Nested aluminium columns of a lifting mast need something to keep them from rubbing sideways as they slide. It sits in an 8 mm hole through a 6 mm wall, on an M8 washer 1.6 mm thick that can be left out or doubled to suit the profile, and faces the next column's wall 24 mm away across a track 38 mm wide. Side play should be about half a millimetre, and a floor 1° out of level presses each one with roughly 1 kN at full height. Grit gets in, and worn ones must be easy to replace; the yearly need is 2,400.

Acetal slides on anodised aluminium without scoring it, and turns quickly from bar.

The length comes from the gap: 24 mm less the 1.6 mm washer and 0.5 mm of play leaves a head 21.9 mm high. Leaving out or doubling the washer shifts the head by 1.6 mm, three times the play wanted, so one length of button does not fit every batch: in a gap of 23.4 mm it jams with the washer and has 1.5 mm of play without. The 21.9 mm drawn suits only the nominal gap; before buttons are made for a batch of profile, its gap must be measured and the head turned to that gap less 2.1 mm.

A head of 20 mm fits easily in the track. After its 1 mm chamfer, which helps it over grit, a flat of 18 mm remains. At 1 kN that is 1000 / 254 = 4 MPa, a light load for acetal.

The peg is 8.1 mm for the 8 mm hole. It presses in without screw or glue and can be driven out again. It is 7.6 mm long, through washer and wall, so it ends flush, and a small lead starts it in the hole.

The part in CadQuery (millimetres):

```python
"""Wear button."""

import cadquery as cq

COLUMN_W = 200
COLUMN_WALL = 6
GROOVE_X = 70
CHANNEL_X = COLUMN_W / 2 - COLUMN_WALL
BUTTON_D = 20
BUTTON_PEG = 8
BUTTON_PLAY = 0.5
BUTTON_SHIM = 1.6  # left out or doubled to suit the width of the profile

reach, peg, end = CHANNEL_X - GROOVE_X - BUTTON_PLAY - BUTTON_SHIM, BUTTON_PEG + 0.1, -COLUMN_WALL - BUTTON_SHIM

shank = cq.Workplane("XY").circle(peg / 2).extrude(end).faces("<Z").edges().chamfer(0.5)
button = (
    cq.Workplane("XY")
    .circle(BUTTON_D / 2)
    .extrude(reach)
    .faces(">Z")
    .edges()
    .chamfer(1)
    .union(shank)
)

result = button
```
